Water pressure tries to push a shaft seal out of its recess into a robot's dry hull. Between that seal and a gear on the same shaft there is space for a part to hold the seal back. The datum is the inner wall face at the recess, on the shaft axis; distances run inward, in mm.

- Seal: 16 outside diameter, its back 0.3 below the wall face.
- Shaft: 5.98 diameter, turning 30° each way.
- Gear hub: 12 diameter, its end face at 34.1.
- Play: 0.3 at each end, so that the shaft is never braked.
- Load: 30 kPa on the seal's ring, about 5 N.
- Assembly: it goes in on the shaft through a 17 mm opening.
- Dry, unlubricated.
- Two pieces a year.

The part may rub on a turning shaft, a hub and a wall without grease. Acetal slides well dry, and the shape is a plain turned sleeve.

Its length is the 34.1 mm gap less 0.3 mm at each end: 33.5 mm. If the seal creeps, it meets the sleeve, which then leans on the gear's hub. The load is only 0.030 × π/4 × (16² − 6²) = 5.2 N.

At the seal's end a flange 16 mm across and 2 mm thick covers the seal's outer ring, the part that has to be held. It still passes the 17 mm opening with 0.5 mm to spare all round.

The rest is 11 mm in diameter and bears on the 12 mm hub. The 6.2 mm bore runs loose on the shaft, so the sleeve can stand still while the shaft turns.

CAD program (build123d, mm):

```python
"""Long keeper. Its flange's face is z = 0, 0.3 inward of the wall face; z runs inward, to the gear's hub."""

from build123d import *

LEAD_IN = 0.5
HEAD_W = 85
HEAD_RIGHT = HEAD_W / 2
KEEPER_FLANGE_D, KEEPER_PLAY = 16, 0.3  # the flange keeps the seal in against the water; the play is that at each end
HEAD_FLOOR = HEAD_RIGHT - 10.5
DECK_X = 4
SPACER_D = 11
SPACER_FLANGE_T = 2
SPACER_BORE = 6.2
SERVO_UP = 10
COLLAR_H = 1.6
GEAR_UP = SERVO_UP + COLLAR_H + 0.5  # from the drive's mounting face at DECK_X to the near side of the gear's teeth
HUB_L = 6
UP = (Align.CENTER, Align.CENTER, Align.MIN)


def bore(*steps):
    """The room of a stepped bore (diameter, depth) down from z = 0, with a lead-in at its mouth."""
    points, above = [(0, 0), (steps[0][0] / 2 + LEAD_IN, 0)], LEAD_IN
    for diameter, depth in steps:
        points += [(diameter / 2, -above), (diameter / 2, -depth)]
        above = depth
    return turned(*points, (0, -above))


def turned(*points):
    """A solid of revolution about z through (radius, z)."""
    with BuildPart() as part:
        with BuildSketch(Plane.XZ):
            Polygon(*points, align=None)
        revolve(axis=Axis.Z)
    return part.part


PECTORAL_GEAR_X = DECK_X - GEAR_UP
LONG_KEEPER_L = HEAD_FLOOR - PECTORAL_GEAR_X - HUB_L - 2 * KEEPER_PLAY
length = LONG_KEEPER_L
flange_d = KEEPER_FLANGE_D

with BuildPart() as spacer:
    Cylinder(flange_d / 2, SPACER_FLANGE_T, align=UP)
    Cylinder(SPACER_D / 2, length, align=UP)
    chamfer(spacer.edges().group_by(Axis.Z)[-1], LEAD_IN)
    add(Pos(0, 0, length) * bore((SPACER_BORE, length)), mode=Mode.SUBTRACT)

result = spacer.part
```
